Design the main member of a spraying drone's arm. It carries a motor at its outer end, with the leads inside.

Distances are from its inner end:

- A root fitting plugs in 44 mm deep and is turned to suit the bore. It is glued in, and two M4 screws hold it as well, level from each side, at 22 mm.
- A reinforcing sleeve of 50.4 mm bore is glued over the first 240 mm.
- The motor's clamp has a 50 mm bore, is 64 mm long and is centred at 502 mm. A 6 mm pilot enters it from below there, to stop it turning.
- Leads leave downward to a controller at 93 and 183 mm, through bushes that need 26 mm holes.
- Load at 502 mm: 200 N upward, and 8 N m of motor torque.
- Low mass matters, as does little bending.
- Outdoors, with spray and wash water; 800 a year.

The clamp sets the outside at 50 mm, so the wall is what I choose. With 1 mm of 6061-T6 the section modulus is 1,849 mm³ and the tube weighs about 220 g.

The weakest place is the first lead hole, 409 mm from the rotor. The moment there is 82 N m. With a 26 mm hole in its underside the tube alone would see about 75 MPa, before the rise at the hole's edge, and the sleeve shares that load. Beyond the sleeve it is 52,400 / 1,849 = 28 MPa. So strength is ample, and the large diameter gives stiffness for little mass.

The length is 534 mm, which ends the tube flush with the clamp. The root screws' holes are 4.5 mm and lie at the sides, on the neutral axis for lift. The pilot's hole is 6.2 mm, in the underside only. Stock tube is sawn, drilled in a jig and anodised; nothing needs a special tool.

The model, in CadQuery:

```python
"""Arm tube."""

from math import sqrt
import cadquery as cq

ROTOR_R = 850
CLEAR = {3: 3.4, 4: 4.5, 6: 6.6, 8: 8.5}
CAGE = 464
POST_R = CAGE / sqrt(2)
BUSH_D = 26
TIE_X = 4
HINGE_R = POST_R - TIE_X
TONGUE_FRONT = 20
KNUCKLE_FLANGE = 4
KNUCKLE_SCREW = 22
TUBE_D, TUBE_WALL, TUBE_LENGTH = 50, 1, 534
TUBE_R = HINGE_R + TONGUE_FRONT + KNUCKLE_FLANGE
POD_R = 486
ESC_LEAD = 45
TUBE_PORTS = [POD_R - TUBE_R + s * ESC_LEAD for s in (-1, 1)]
STEM_PILOT = 6


def holes(places, d, depth):
    """Round holes along z, from the tube's axis down."""
    return cq.Workplane("XY").pushPoints(places).circle(d / 2).extrude(-depth)


def arm_stock(d, wall, length):
    """Tube along x, drilled for the knuckle's screws and the controller's leads."""
    tube = cq.Workplane("YZ").circle(d / 2).circle(d / 2 - wall).extrude(length)
    screws = (
        cq.Workplane("XZ")
        .moveTo(KNUCKLE_SCREW, 0)
        .circle(CLEAR[4] / 2)
        .extrude(d, both=True)
    )
    return tube.cut(screws).cut(holes([(x, 0) for x in TUBE_PORTS], BUSH_D, d))


result = arm_stock(TUBE_D, TUBE_WALL, TUBE_LENGTH).cut(
    holes([(ROTOR_R - TUBE_R, 0)], STEM_PILOT + 0.2, TUBE_D)
)
```
